An underwater float is tuned to the local sea water by adding or removing small weights on the outside, with the hull shut. Design that weight.

- It hangs under a flat web inside a brass ring. The ring's bore is 77 mm, and there is 12 mm of depth below the web.
- A cylinder 42 mm across passes down the middle.
- Three M4 screws on a 64 mm circle, evenly spaced, go up into the web and hold the stack.
- One piece may change the weight in sea water by 8 g at most.
- From the normal load of ten, the user must be able to go at least 60 g either way.
- Ten on each float makes 60 a year, plus spares.
- It lies in sea water against brass and is handled on deck.

The step size decides the thickness. A flat ring of 73 mm outside and 55 mm inside, in 0.5 mm brass, holds 0.88 cm³ and weighs just under 7 g in the sea. A 1 mm sheet would give steps of about 13 g, which is too coarse.

Taking off all ten, or adding ten more, shifts the float by about 66 g. Twenty make a stack 10 mm high, inside the 12 mm that the ring offers, though the screw heads then stand 2 mm out.

Brass is dense, and against a brass ring it sets up no strong galvanic couple. The outside leaves 2 mm all round in the bore, so the washers drop in easily, and the three 4.5 mm holes clear the screws. Laser cutting from sheet needs no die, and brushing takes the sharp edges off for bare hands.

The model, in FreeCAD:

```python
"""Trim washer."""

import math
import FreeCAD as App
import Part
from FreeCAD import Vector

CLEAR = {2: 2.4, 3: 3.4, 4: 4.5, 5: 5.5}  # ISO 273 clearance holes
WEB_BORE = 55
TRIM_D = 73
TRIM_T = 0.5
TRIM_SCREWS = 3
TRIM_CIRCLE = 64


def ring_of(count, circle, start=0):
    """Evenly spaced places on a bolt circle."""
    return [(circle / 2 * math.cos(a), circle / 2 * math.sin(a)) for a in (math.radians(start + 360 * k / count) for k in range(count))]


TRIM_PLACES = ring_of(TRIM_SCREWS, TRIM_CIRCLE, 45)

washer = Part.makeCylinder(TRIM_D / 2, TRIM_T)
washer = washer.cut(Part.makeCylinder(WEB_BORE / 2, TRIM_T + 2, Vector(0, 0, -1)))
for x, y in TRIM_PLACES:
    washer = washer.cut(Part.makeCylinder(CLEAR[4] / 2, TRIM_T + 2, Vector(x, y, -1)))

result = washer
Part.show(result)
```
